- A syringe pump needs a carriage that a screw drives against the plunger, and that a hand can free and slide. 1,500 a year.
- Datum: axis of the 7.94 mm screw; y rearward, z up.
- Rod bushes: 12.05 mm outside, 24 mm long, at y −22 and 18, z 4.
- Plunger: 31 mm thumb rest centred at z 28. At stall it takes 275 N and the screw pushes 375 N.
- Half nut: 13.9 mm along the screw, y −14 to 6.5, z −12.5 to 17.5, corners bevelled 3.2 mm. It opens 3 mm rearward against springs that seat at y 10.5.
- Release buttons: 3.8 mm stems at z −5 and 13. Their heads start at y −35 and must stop after 3 mm.
- Travel: at least 110 mm between end blocks 157 mm apart, less a 10 mm collar.
- A fixed hem below reaches z −14.1.
- Spills, detergent, 70% ethanol.

The plunger sits well above the rods, so the push tips the carriage: 275 N x 24 mm + 375 N x 4 mm = 8.1 N m at stall. Bushes 24 mm long, working over about 16 mm, take that as roughly 250 N at each end of each bush. The body is as long as they are, which leaves 157 − 10 − 24 = 123 mm of travel.

It is milled from 6061 and anodised. The bush bores are 12 mm, for a press fit of 0.05 mm.

The half nut's pocket opens downward, so the nut goes in from below and the screw then keeps it there. It is 14 mm wide, which leaves the nut 0.05 mm a side along the screw. Its 4.2 mm corners suit an 8 mm cutter and clear the nut's bevels. Above it, 19 mm of solid metal backs the plunger.

The front face lies at y −32, where the button heads stop after 3 mm. The underside clears the hem by 0.6 mm.

The part in build123d (millimetres):

```python
"""Pusher. x = 0 lies in the middle of its length; the brief's datum, the screw's axis, lies at y = 34, z = 16.5."""

from build123d import *

BACK = 63.5
EDGE_R = 1.2
BREAK = 0.6
RODS = (12, 52)
ROD_Z = 20.5
SCREW_Y = 34
SCREW_Z = 16.5
SCREW_PASS = 9
SLIDE_BUSH = 12
PUSHER_L = 24
PUSHER_FRONT, PUSHER_LOW, PUSHER_TOP, RIDGE = 2, 3, 53.5, (37, 55.5)
BUTTONS = (ROD_Z - 9, ROD_Z + 9)
STEM_D = 4
NUT_Y = (20, 40.5)
NUT_Z = (4, 34)
RELEASE = 3
POCKET_W, POCKET_R, POCKET_Y, POCKET_TOP = 14, 4.2, (NUT_Y[0] - 1, NUT_Y[1] + RELEASE + 1), NUT_Z[1] + 0.5


def span(x0, x1, y0, y1, radius=0, mode=Mode.ADD):
    """A rectangle between two corners, in the open sketch."""
    with Locations(((x0 + x1) / 2, (y0 + y1) / 2)):
        size = abs(x1 - x0), abs(y1 - y0)
        RectangleRounded(*size, radius, mode=mode) if radius else Rectangle(*size, mode=mode)


def rounded(corners):
    """A polygon of (u, v, radius)."""
    with BuildSketch() as shape:
        Polygon(*[c[:2] for c in corners], align=None)
        for u, v, radius in corners:
            if radius:
                fillet(shape.vertices().sort_by_distance((u, v, 0))[0], radius)
    return shape.sketch


def facing(at, normal):
    return Plane(at, z_dir=normal).location


def pusher_outline():
    return rounded([(PUSHER_FRONT, PUSHER_LOW, EDGE_R), (BACK, PUSHER_LOW, EDGE_R), (BACK, PUSHER_TOP, 2), (RIDGE[0] + 4, PUSHER_TOP, 5.5),
                    (*RIDGE, EDGE_R), (PUSHER_FRONT, PUSHER_TOP, EDGE_R)])


with BuildPart() as pusher:
    with BuildSketch(Plane.YZ):
        add(pusher_outline())
    extrude(amount=PUSHER_L / 2, both=True)
    chamfer(pusher.faces().filter_by(Axis.X).edges(), BREAK)
    with BuildSketch(Plane.YZ):
        with Locations(*[(y, ROD_Z) for y in RODS]):
            Circle(SLIDE_BUSH / 2)
        with Locations((SCREW_Y, SCREW_Z)):
            Circle(SCREW_PASS / 2)
    extrude(amount=PUSHER_L, both=True, mode=Mode.SUBTRACT)
    with BuildSketch():
        span(-POCKET_W / 2, POCKET_W / 2, *POCKET_Y, POCKET_R)
    extrude(amount=POCKET_TOP, mode=Mode.SUBTRACT)
    with Locations(*[facing((0, PUSHER_FRONT, z), (0, -1, 0)) for z in BUTTONS]):
        Hole(STEM_D / 2, NUT_Y[0])

result = pusher.part
```
